- Guides the pull rod where it leaves the housing of a spring balancer.
- All positions are from the housing's front face, on the rod's axis.
- Rod: 50 mm, hard chromed, 260 mm of stroke at up to 0.4 m/s.
- Two plain bushes carry it, each 50 × 55 × 40 mm.
- Housing: a bore of 80 mm, 21 mm deep, in a round front face 143 mm across. Behind the bore lies the spring room.
- The innermost spring leaves 107 mm clear. The piston comes to 230 mm behind the face.
- In front, the rod's end fitting, about 52 mm wide, comes to 15 mm from the face.
- The spring force runs along the rod, so the side load is only weight and friction.
- 1,500 a year.

A rod is guided best by bushes set well apart, and the free room lies behind the face, inside the springs. The sleeve therefore reaches 150 mm back, which puts the bush centres 122 mm apart. It still stops 80 mm short of the piston.

Its body is 76 mm across and clears the inner spring by 15 mm all round. A short land of 79.94 mm centres it in the housing's bore. The flange is 130 mm across and 12 mm thick, which stays behind the rod's end fitting, and takes six M8 screws on a 108 mm circle.

Each end has a 55 mm seat, 40 mm deep, into which a bush is pressed. Between them the bore is 52 mm, so the rod touches only the bushes. Turning from hollow 42CrMo4 bar saves boring out a solid; the sleeve is then drilled and blackened.

The part in FreeCAD (millimetres):

```python
"""Guide sleeve."""

import math

import FreeCAD as App
import Part
from FreeCAD import Vector

PLAY = 0.06
LEAD_IN = 0.8
CLEARANCE = {8: 9}


def polar(r, angle):
    return r * math.cos(math.radians(angle)), r * math.sin(math.radians(angle))


def circle_of(d, count):
    return tuple(polar(d / 2, 360 * k / count) for k in range(count))


def chamfered(profile, size=LEAD_IN):
    """The half section with a lead-in on each square outside corner."""
    trio = list(zip(profile[-1:] + profile[:-1], profile, profile[1:] + profile[:1]))
    line = []
    for a, b, c in trio:
        corner = Vector(b[0], b[1], 0)
        back = Vector(a[0], a[1], 0) - corner
        on = Vector(c[0], c[1], 0) - corner
        shortest = min(back.Length, on.Length)
        if on.cross(back).z / (on.Length * back.Length) > 0.99 and shortest > 0.4:
            leg = min(size, round(0.4 * shortest, 1))
            for way in (back, on):
                p = corner + way * (leg / way.Length)
                line.append((p.x, p.y))
        else:
            line.append(b)
    return line


GUIDE_D = 80
GUIDE_LENGTH = 150
BUSH_OUTER = 55
BUSH_WIDTH = 40
SCREW_POINTS = circle_of(108, 6)
SCREW_M = 8
SCREW_GRIP = 12

# Half section (r, z), listed anticlockwise
GUIDE_SLEEVE = chamfered([
    (BUSH_OUTER / 2, -GUIDE_LENGTH),
    (38, -GUIDE_LENGTH),
    (38, -26),
    (GUIDE_D / 2 - PLAY / 2, -24),
    (GUIDE_D / 2 - PLAY / 2, 0),
    (65, 0),
    (65, SCREW_GRIP),
    (BUSH_OUTER / 2, SCREW_GRIP),
    (BUSH_OUTER / 2, SCREW_GRIP - BUSH_WIDTH),
    (26, SCREW_GRIP - BUSH_WIDTH),
    (26, BUSH_WIDTH - GUIDE_LENGTH),
    (BUSH_OUTER / 2, BUSH_WIDTH - GUIDE_LENGTH),
])


def revolved(profile):
    """A half section (r, z) turned about z."""
    points = [Vector(r, 0, z) for r, z in profile]
    face = Part.Face(Part.makePolygon(points + points[:1]))
    return face.revolve(Vector(0, 0, 0), Vector(0, 0, 1), 360)


# Clearance holes for the guide screws, right through the flange
holes = [Part.makeCylinder(CLEARANCE[SCREW_M] / 2, SCREW_GRIP + 2, Vector(x, y, -1)) for x, y in SCREW_POINTS]

result = revolved(GUIDE_SLEEVE).cut(holes)
Part.show(result)
```
